- A clear sacrificial layer between flying grit and a cabinet's window pane. The owner renews it when it frosts.
- Datum: window centre.
- The view is 530 × 195 mm. Round it, on the grit side, lies a 25 mm wide foam seal.
- The layer lies loose against the pane, inside a frame that measures 607.6 × 251.6 mm within its rims.
- Four M6 studs pass through the stack, at (±295, 0) and (0, ±117) mm. The window slopes at 40°, and the layer must stay put while the frame is off.
- The frame's rim sets the foam's squeeze, so this layer must stay under 0.5 mm thick.
- 2,000 a year, plus spares, so it must be very cheap.

It is a flat piece of 0.25 mm PET film: clear, tough under small impacts, and cheap enough to throw away. A steel-rule die cuts the whole outline in one stroke.

The film is 602 × 246 mm with 5 mm corners, which leaves 2.8 mm to the frame's rims all round. It reaches 36 mm past the view at the ends and 25.5 mm above and below, so the foam presses it against the pane on every side.

Each edge has a notch 7 mm wide and 10.5 mm deep at its middle. The notches hang the film on the studs while the frame is off. They clear the 6 mm threads by 0.5 mm on each side and 1.5 mm at the bottom, so the film isn't pinched. Open notches also let a new film drop into place with a slight bend, where closed holes would have to be threaded over all four studs.

The part in FreeCAD (millimetres):

```python
"""Underlay."""

import FreeCAD as App
import Part
from FreeCAD import Vector

FRAME_W = 610
FRAME_L = 254
FRAME_BOLT = 10
LENS_W = 602
LENS_L = 246
LENS_R = 5
FILM_T = 0.25
NOTCH_W = 7
LENS_NOTCH = FRAME_BOLT + NOTCH_W / 2 + 1
thickness = FILM_T

r = NOTCH_W / 2
s = LENS_NOTCH - r
slot = Part.Face(Part.Wire([
    Part.makeLine(Vector(-s, -r, 0), Vector(s, -r, 0)),
    Part.Arc(Vector(s, -r, 0), Vector(s + r, 0, 0), Vector(s, r, 0)).toShape(),
    Part.makeLine(Vector(s, r, 0), Vector(-s, r, 0)),
    Part.Arc(Vector(-s, r, 0), Vector(-s - r, 0, 0), Vector(-s, -r, 0)).toShape(),
])).extrude(Vector(0, 0, thickness))
end_slot = slot.rotated(Vector(0, 0, 0), Vector(0, 0, 1), 90)

side_notches = [slot.translated(Vector(x, 0, 0)) for x in (-FRAME_W / 2, FRAME_W / 2)]
end_notches = [end_slot.translated(Vector(0, y, 0)) for y in (-FRAME_L / 2, FRAME_L / 2)]

sheet = Part.makeBox(LENS_W, LENS_L, thickness, Vector(-LENS_W / 2, -LENS_L / 2, 0))
corners = [
    e for e in sheet.Edges
    if abs(e.Vertexes[0].Z - e.Vertexes[-1].Z) > thickness / 2
]
sheet = sheet.makeFillet(LENS_R, corners)
for notch in side_notches + end_notches:
    sheet = sheet.cut(notch)

result = sheet
Part.show(result)
```
